The sheet-metal hood of a glass seaming head ends some way above the glass, and grinding dust flies out through the gap. A skirt on the hood's outer face has to narrow it. With the tool axis as x = 0 and heights measured from the tool face, the hood's lower edge runs from (-105, -419) to (-6, -424) mm. The top of the glass is at -466, with its edge at x = -9, and the sheet extends toward minus x. The hood is 3 mm thick and has two 5.5 mm holes for M5 screws at (-108, -394) and (-24, -408). Windows above them should stay uncovered. A badly lifted sheet may touch the skirt. 200 a year.

A badly lifted sheet may touch the skirt, and a metal edge could chip it, so the skirt is black acetal. It is a flat shape, laser-cut from 8 mm sheet, thick enough to hang below the hood without a backing strip.

The main bar is 150 mm long and 42 mm high. It starts at -414, above the hood's edge, and ends at -456, which cuts the gap over the glass from more than 40 mm to 10. It reaches 9 mm past the sheet's edge and 141 mm in over the glass.

The bar covers the hood's edge by 5 to 10 mm. A bar that started just under that edge, at -425, would be 11 mm lower, but would leave a slit between the two that grows from 1 mm at x = -6 to 6 mm at x = -105, and dust would still fly out there.

Two slanting ears rise from the bar to the screws and leave the windows free. Their holes are 5.8 mm, a little wider than the hood's, so both screws start easily. The outer corners are rounded.

The model, in CadQuery:

```python
"""Dust skirt."""

import cadquery as cq

SKIRT_SPOTS = [(-108, -394), (-24, -408)]
DUST_SKIRT = [(-150, -456), (0, -456), (0, -414), (-19, -414), (-12, -404), (-26, -395), (-37, -414), (-85, -414), (-110, -378), (-123, -388), (-105, -414), (-150, -414)]  # the bar laps the hood's edge by 5 to 10
SKIRT_T = 8

result = (
    cq.Workplane("XY")
    .polyline(DUST_SKIRT)
    .close()
    .extrude(SKIRT_T)
    .edges("|Z")
    .edges(cq.selectors.BoxSelector((-130, -410, -1), (-5, -370, SKIRT_T + 1)))
    .fillet(5)
    .edges("|Z and <X")
    .fillet(12)
    .edges("|Z and >X")
    .fillet(8)
    .faces(">Z")
    .workplane(origin=(0, 0, 0))
    .pushPoints(SKIRT_SPOTS)
    .hole(5.8)
)
```
